Design the outermost electrode of a robot fingertip. It senses objects that come near, and under a touch it must move inward with the soft layer below. Ten a hand, 50 a year, one on each side of the pad.

Angles are from the middle of the pad, radii from the tip's axis. Below lies soft foam from 8.2 to 9.2 mm radius; above, a close rubber skin with 9.9 mm inner radius, whose edge is at about 106 degrees. The bay is 26 mm long. A shield further in reaches to 119 degrees, and the electrode must end well before it.

The electrical connection is on a film at 8.2 mm radius. It has two bare lands, one at each end of a 25.4 mm length, each 4.8 mm long and open through the foam from 74 to 86 degrees. No soldering is possible there. Left and right electrodes must stay apart.

A metal sheet would bridge the foam and spread a touch over several sensing cells. I use silicone filled with silver, of 0.01 ohm cm, which conducts and still bends with the finger's contact. It is moulded in its curved shape, 0.7 mm thick, which fills the room under the skin.

It spans 3 to 100 degrees. That leaves a gap to its twin at the middle of the pad, keeps the edge under the skin and lets the shield reach 19 degrees further.

For the connection I mould on two feet that go down through the openings in the foam. They are 1.2 mm high where the foam is 1 mm, so each stands 0.2 mm proud and surely reaches its land. The skin only holds them there: to squeeze a foot by 0.2 mm would ask some 2.5 N (10% of strain at 3 MPa, on 8 mm2), and the skin, soft rubber with a free edge close by, bulges instead. That is too little pressure for a dry contact, so a dab of silver-filled silicone adhesive, cured between foot and land, makes the connection and replaces solder. The feet stand at the ends, where the skin closes round the tip and presses hardest. The piece is symmetrical and fits either side.

The part in CadQuery (millimetres):

```python
"""Outer electrode. Silver-filled silicone. Its two feet stand higher than the foam: the closed ends of the skin hold them on the lands of the film, here called the wing, in a dab of silver-filled silicone adhesive."""

import cadquery as cq

CORE_R = 7.8
GUARD_T = 0.3
WING_T = 0.1
FOAM_T = 1
ELECTRODE_T = 0.7
WING_R = CORE_R + GUARD_T
FOAM_R = WING_R + WING_T
ELECTRODE_R = FOAM_R + FOAM_T
LAYER_L = 25.4
LAYER_START = 3
WING_END = 86
ELECTRODE_END = 100
CONTACT_START, CONTACT_L, CONTACT_SQUEEZE = 74, 4.8, 0.2  # the outer electrode reaches down to the wing at two corners


def curled(radius, thickness, start, end, length):
    """A sheet curled about x, from one angle to another."""
    return (
        cq.Workplane("XZ")
        .center(0, 0)
        .moveTo(0, radius + thickness / 2)
        .rect(length, thickness)
        .revolve(end - start, (0, 0, 0), (-1, 0, 0))
        .rotate((0, 0, 0), (1, 0, 0), -start)
    )


def electrode_contact(side, squeeze=0):
    return curled(FOAM_R - squeeze, FOAM_T + squeeze, CONTACT_START, WING_END, CONTACT_L).translate((side * (LAYER_L - CONTACT_L) / 2, 0, 0))


electrode = (
    curled(ELECTRODE_R, ELECTRODE_T, LAYER_START, ELECTRODE_END, LAYER_L)
    .union(electrode_contact(-1, CONTACT_SQUEEZE))
    .union(electrode_contact(1, CONTACT_SQUEEZE))
)

result = electrode
```
